- Joins a travelling ball screw to the front plate that it pushes, and stops the screw turning.
- Up to 400 N in push and pull; 0.1 N m of torque.
- Datum: the floor of a pocket in the plate's back, 13 x 9.4 mm and 3 deep. An M5 bolt comes through its middle and reaches 6.5 past the floor.
- The screw's shoulder is 14 behind the floor. It is 6 mm across with a 0.3 chamfer, and carries an M4 stud, 5 long, with a 2 mm hexagon socket in its tip.
- The screw has to be held by that socket, from the front, while this joint is tightened.
- The part slides into a fixed 12.54 mm bore. The screw must be able to find its own centre before the bolt is tightened.
- Open to workshop air at full stroke; 1,500 needed yearly.

The part comes out into workshop air on each stroke and cannot be painted in a close bore, so I choose stainless 303, which turns easily.

It is an 11.5 mm bar, 14 mm long, which leaves 0.5 mm all round in the bore. Two flats, 9 mm across, key it in the 9.4 mm pocket. The 0.4 mm of play lets the screw settle on its centre, and the flats still stop it turning. They are 5 mm long.

The middle is open from end to end: M5 for 7.8 mm in front and M4 behind. A 2 mm key therefore passes through to the stud while the joint is tightened. In push, the screw's shoulder bears on a ring from 4 to 5.4 mm across: 400 N / 10.3 mm² = 39 MPa, which this steel takes easily.

CAD program (build123d, mm):

```python
"""Rod end."""

import math
from build123d import *

def four(x, y, about=(0, 0)):
    """The corners of an x by y pattern."""
    return [(about[0] + i * x / 2, about[1] + j * y / 2) for i, j in ((1, 1), (-1, 1), (-1, -1), (1, -1))]


def steps(*rows, start=0):
    """A turned contour (radius, z) from rows (diameter, length, chamfer in front, chamfer behind). A bore's chamfers are negative."""
    points, z = [], start
    for d, length, front, rear in ((*row, 0, 0)[:4] for row in rows):
        points += [(d / 2 - front, z)] * bool(front) + [(d / 2, z - abs(front))]
        z -= length
        points += [(d / 2, z + abs(rear))] + [(d / 2 - rear, z)] * bool(rear)
    return points


EDGE = 0.3
LEAD_IN = 0.5
PITCH = {2: 0.4, 2.5: 0.45, 3: 0.5, 4: 0.7, 5: 0.8}
POINT = 0.3
ROD_FLATS = 9
ROD_D, ROD_L, ROD_FLAT_L, ROD_THREAD = 11.5, 14, 5, 7.8
ROD_OUTSIDE = steps((ROD_D, ROD_L, EDGE, LEAD_IN))


def outline(corners, plane=Plane.XY):
    """A sketch through corners (x, y) or (x, y, radius)."""
    with BuildSketch(plane) as sketch:
        Polygon(*[c[:2] for c in corners], align=None)
        for x, y, r in (c for c in corners if len(c) > 2 and c[2]):
            fillet(sketch.vertices().sort_by_distance((x, y, 0))[0], r)
    return sketch.sketch


def half_section(outside, inside=None):
    """The sketch of a turned shape, between two contours."""
    inside = inside or [(0, outside[0][1]), (0, outside[-1][1])]
    points = outside + inside[::-1]
    with BuildSketch(Plane.XZ) as sketch:
        Polygon(*[p for p, q in zip(points, points[1:] + points[:1]) if math.dist(p, q) > 1e-6], align=None)
    return sketch.sketch


def bore(face, places, contour):
    """Cuts round holes of one contour into a face."""
    with BuildPart(mode=Mode.PRIVATE) as hole:
        revolve(half_section(contour), Axis.Z)
    add([face.location * Pos(x, y) * hole.part for x, y in places], mode=Mode.SUBTRACT)


def core_depth(size, thread):
    return thread + 1.6 * PITCH[size]


def tapped(face, places, size, thread, flat=False):
    core, depth = size - PITCH[size], core_depth(size, thread)
    bore(face, places, steps((size, thread), (core, depth - thread)) + [(0, -depth - (0 if flat else POINT * core))])


def pocket(face, corners, depth):
    extrude(outline(corners, face), depth, dir=-face.z_dir, mode=Mode.SUBTRACT)


def spanner_flats(face, across, length):
    for side in (-1, 1):
        pocket(face, four(2 * across, across, (0, side * across)), length)


CENTRE = [(0, 0)]

with BuildPart() as rod:
    revolve(half_section(ROD_OUTSIDE, steps((4, ROD_L))), Axis.Z)
    tapped(Plane.XY, CENTRE, 5, ROD_THREAD)
    spanner_flats(Plane.XY, ROD_FLATS, ROD_FLAT_L)

result = rod.part
```
